Inside a toy controller's battery room, this piece joins the plus of one AAA cell to the minus of the next. Take the line through the two cell axes as datum; the axes are 10.8 mm apart.

- It slides upward into a plastic slot 19.2 mm wide, whose closed roof is 5.35 mm above the datum. A door closes the room 5.35 mm below it.
- It has to stay in the slot without a fastener, also while the batteries are out.
- On one axis it touches the cell's pip, which reaches it through a guard whose front face is 2.45 mm from the end wall.
- On the other it carries a soldered coil spring of 4.5 mm inside diameter, which pushes with 4.5 N.
- Current is up to 0.1 A.
- It must not rust in a cupboard, and must take solder.
- Output: 400,000 a year.

At 0.1 A resistance hardly matters, so cheap DC01 steel does the work of brass. Nickel plating keeps rust off and takes the solder. The piece is stamped from 0.4 mm sheet.

The plate is 19.0 mm wide and 10.55 mm tall, an easy fit in the slot. Near its top a small barb on each side widens it to 19.3 mm. The barbs bite about 0.04 mm into the slightly tapered slot on each side and hold the plate. The corners above them are bevelled to lead it in.

Two identical studs are embossed on the cell axes, each a 45 degree cone 1.4 mm high. One reaches toward the pip: its tip stands 1.8 mm from the end wall, about 0.6 mm behind the guard's face. The other, 4.4 mm across at its foot, centres the 4.5 mm spring for soldering. With both studs alike, the blank is symmetrical, and the spring can go on either one.

CAD program (FreeCAD, mm):

```python
"""Bridge contact. y points up, and the cell axes lie at y = 6.85; the back, at z = 0, faces the end wall, and the studs point along +z to the cells."""

import math
import FreeCAD as App
import Part
from FreeCAD import Vector

CELL_PITCH = 10.8
CELL_Z = 6.85
CONTACT_T, CONTACT_FOOT, CONTACT_W, CONTACT_BARB, STUD_D, STUD_H = 0.4, 1.6, 8.4, 0.16, 1.6, 1.4
ROOM_TOP = 12.2


def tan(degrees):
    return math.tan(math.radians(degrees))


def post(at, d, z0, z1, draft):
    """A round boss or hole: d across at z0, narrowing by the draft toward z1."""
    high = abs(z1 - z0)
    return Part.makeCone(d / 2, d / 2 - high * tan(draft), high, Vector(at[0], at[1], z0), Vector(0, 0, z1 - z0))


def span(width, middle=0.0):
    return middle - width / 2, middle + width / 2


def contact_outline(width):
    x, top = width / 2 - 0.1, ROOM_TOP - 0.05
    half = [(x, CONTACT_FOOT), (x, top - 2.4), (x + CONTACT_BARB, top - 2.4), (x + CONTACT_BARB, top - 1.6), (x - 0.2, top)]
    return half + [(-u, v) for u, v in half[::-1]]


def stud(x, z):
    return post((x, CELL_Z), STUD_D + 2 * STUD_H, z, z + STUD_H, 45)


studs = span(CELL_PITCH)
width = CELL_PITCH + CONTACT_W

points = [Vector(x, y, 0) for x, y in contact_outline(width)]
plate = Part.Face(Part.makePolygon(points + points[:1])).extrude(Vector(0, 0, CONTACT_T))
plate = plate.multiFuse([stud(x, CONTACT_T) for x in studs]).removeSplitter()
for x in studs:
    plate = plate.cut(stud(x, 0))

result = plate.removeSplitter()
Part.show(result)
```
